A small winch has no brake, so its cord can go slack and jump out of the drum's groove. This part prevents that. The datum is the drum's axis; heights are from the chassis' underside.

- The wound 1.5 mm cord is 21.5 mm across.
- The housing's bore is 26 mm. Its free length runs from 6 to 24 mm high.
- The cord leaves 10 mm beside the axis at any working height, and crosses from the drum to the bore's wall between about -22 and -40 degrees.
- At -120 degrees a limit rider's finger, up to 5.2 mm wide, reaches in to the groove. It travels between 8.1 and 23.5 mm high, and the drum comes in with the finger absent.
- At 150 degrees, 14.9 mm high, a 3 mm screw tip reaches in to a radius of 12 mm.
- The cord may rub at over 1 m/s.
- 20 a year.

A cord cannot climb out of its groove if the wall is nearer than its own thickness. I turn a sleeve with a 21.8 mm bore, 0.15 mm off the cord all round. It is acetal, because a slack cord will rub on it dry.

Outside it measures 25.9 mm, a sliding fit in the housing, and it is 17.8 mm long, so it has 0.2 mm of end play and is never squeezed.

Three openings are then milled or drilled:

- a full-length gap 10 mm wide at the cord's exit, which also lets the sleeve spring a little on fitting;
- a slot 7 mm wide for the rider, from 7.5 mm high and open at the top;
- opposite the gap, a 3.1 mm hole for the screw's tip, which keeps the sleeve from turning. The tip ends within the 2 mm wall.

The part in build123d (millimetres):

```python
"""Cord guard. Heights are the brief's, but the gap is drawn on +x: in the housing the sleeve is turned by -30 degrees about the drum's axis."""

from build123d import *

END_PLAY = 0.2  # of the drum, and of this sleeve, which is as long, in the housing's free length
DRUM_Z = 6
DRUM_L = 17.8
TOWER_D = 40
TOWER_BORE = 26
GUARD_BORE = 21.8
GUARD_GAP = 10
GUARD_SLOT = (7, 7.5)
UP = (Align.CENTER, Align.CENTER, Align.MIN)
DRUM_TOP = DRUM_Z + DRUM_L + END_PLAY


def chamfered(profile):
    """The corners (radius, z) of a turned section that is given as (diameter, z) or (diameter, z, chamfer)."""
    corners, out = [Vector(p[0] / 2, p[1]) for p in profile], []
    for k, (p, here) in enumerate(zip(profile, corners)):
        near = (corners[k - 1], corners[(k + 1) % len(corners)])
        out += [here + (other - here).normalized() * p[2] for other in near] if len(p) > 2 else [here]
    return [(v.X, v.Y) for v in out]


def turned(profile):
    with BuildPart() as blank:
        with BuildSketch(Plane.XZ):
            Polygon(*chamfered(profile), align=None)
        revolve(axis=Axis.Z)
    return blank.part


def guard_line(angle):
    """The screw that keeps the guard from turning, z pointing out; it stands opposite the guard's gap."""
    return Rot(0, 0, angle) * Pos(0, 0, DRUM_Z + DRUM_L / 2) * Rot(0, -90, 0)


GUARD_NOTCH = 3.1
GUARD_D = TOWER_BORE - 0.1
GUARD = [(GUARD_BORE, DRUM_Z), (GUARD_D, DRUM_Z, 0.3), (GUARD_D, DRUM_Z + DRUM_L, 0.5), (GUARD_BORE, DRUM_Z + DRUM_L)]


def guard_slot():
    with BuildSketch(Plane.XZ) as slot:
        with Locations((0, GUARD_SLOT[1])):
            RectangleRounded(GUARD_SLOT[0], DRUM_L + 1, 1.7, align=(Align.CENTER, Align.MIN))
    return slot.sketch


with BuildPart() as guard:
    add(turned(GUARD))
    with Locations((TOWER_BORE / 2, 0)):
        Box(GUARD_GAP, GUARD_GAP, 4 * DRUM_TOP, mode=Mode.SUBTRACT)
    extrude(guard_slot(), amount=TOWER_D, mode=Mode.SUBTRACT)
    with Locations(guard_line(0)):
        Cylinder(GUARD_NOTCH / 2, TOWER_D, align=UP, mode=Mode.SUBTRACT)

result = guard.part
```
